- Links a ball nut to the machine slide that it drives; 48 a year.
- Datum: screw's axis and the seat of the nut's flange; mm.
- Nut: body 75 diameter and 79 long; flange 110; eight M10 screws on 93, at 15, 45, 135, 165, 195, 225, 315 and 345 degrees from the crosswise line.
- Slide: flat pad 60 above the axis. Four M12 screws come down through it at ±50 across, 19.5 and 59.5 along, with two 10 mm dowels at ±50, 39.5.
- Height must be adjustable at assembly, as castings vary.
- Room: 80 to each side of the axis, 100 below it.
- Push along the screw: 8 kN in work, 17.6 kN at a motor stall.
- Way oil and some coolant.

A plain block does this job: 140 wide, 108.5 high and 79 long, as long as the nut's body. The width follows from the slide's screws at ±50. It leaves 32.5 of iron beside the bore for their threads and 10 free at each side. Below the bore 11 is enough, as no screw from the slide pulls there.

The bore is 75 with a 1 mm lead-in at the flange's end. The M10 threads are 22 deep and miss the M12 ones.

If the four screws slipped at a stall, the two dowels would carry 17,600 / (2 x 78.5) = 112 MPa in shear, which hardened pins stand. Their holes are reamed through slide and housing after alignment.

At 48 a year a casting pattern isn't worth having for a block, so it is milled and bored from iron bar. The foot keeps some stock and is ground to the screw's height.

CAD program (FreeCAD, mm):

```python
"""Nut housing XY."""

import math
import FreeCAD as App
import Part
from FreeCAD import Vector

LEAD_IN = 1
REAMER_UNDER = 0.01
DOWEL_HOLE = {10: 24, 16: 32}
PITCH = {6: 1, 8: 1.25, 10: 1.5, 12: 1.75, 16: 2, 20: 2.5, 24: 3, 30: 3.5}  # ISO 261 coarse


class F50:
    """A ball screw with its DIN 69051 nut, and what is sized by it."""
    nut = (75, 79, 110, 16, 85)  # body diameter, body length, flange diameter, flange thickness, over the flats
    nut_circle = 93
    nut_screw = 10
    housing = (140, 60, 100)  # width, axis to foot, screws across


NUT_ANGLES = (15, 45, 135, 165, 195, 225, 315, 345)
HOUSING_PITCH = 40
HOUSING_RIM = 11
WAYS = {"+Z": Vector(0, 0, 1), "-Y": Vector(0, -1, 0)}


def polar(circle, angles):
    return [Vector(circle / 2 * math.cos(math.radians(a)), circle / 2 * math.sin(math.radians(a)), 0) for a in angles]


def drilled(places, along, d, depth):
    return [Part.makeCylinder(d / 2, depth, p, WAYS[along]) for p in places]


def tapped(places, along, m, deep):
    return drilled(places, along, m, deep) + drilled(places, along, round(m - PITCH[m], 1), deep + 3 * PITCH[m])


def dowelled(places, along, d, upper=0):
    """Dowel holes, drilled and reamed at once through the upper piece and into the lower when the joint has been aligned."""
    return drilled(places, along, d - REAMER_UNDER, upper + DOWEL_HOLE[d])


def seat(d, depth):
    """A bore on the z axis, with a lead-in at its mouth."""
    return [Part.makeCone(d / 2 + LEAD_IN, d / 2, LEAD_IN),
            Part.makeCylinder(d / 2, depth - LEAD_IN, Vector(0, 0, LEAD_IN))]


def housing_holes(f):
    return [Vector(i * f.housing[2] / 2, f.housing[1], (f.nut[1] + j * HOUSING_PITCH) / 2) for i in (-1, 1) for j in (-1, 1)]


def housing_dowels(f):
    return [Vector(i * f.housing[2] / 2, f.housing[1], f.nut[1] / 2) for i in (-1, 1)]


f = F50

# its foot is ground to the height of the screw
low = -f.nut[0] / 2 - HOUSING_RIM
housing = Part.makeBox(f.housing[0], f.housing[1] - low, f.nut[1], Vector(-f.housing[0] / 2, low, 0))
housing = housing.cut(seat(f.nut[0], f.nut[1]))
housing = housing.cut(
    tapped(polar(f.nut_circle, NUT_ANGLES), "+Z", f.nut_screw, 2 * f.nut_screw + 2)
    + tapped(housing_holes(f), "-Y", 12, 22)
    + dowelled(housing_dowels(f), "-Y", 10)
)

result = housing
Part.show(result)
```
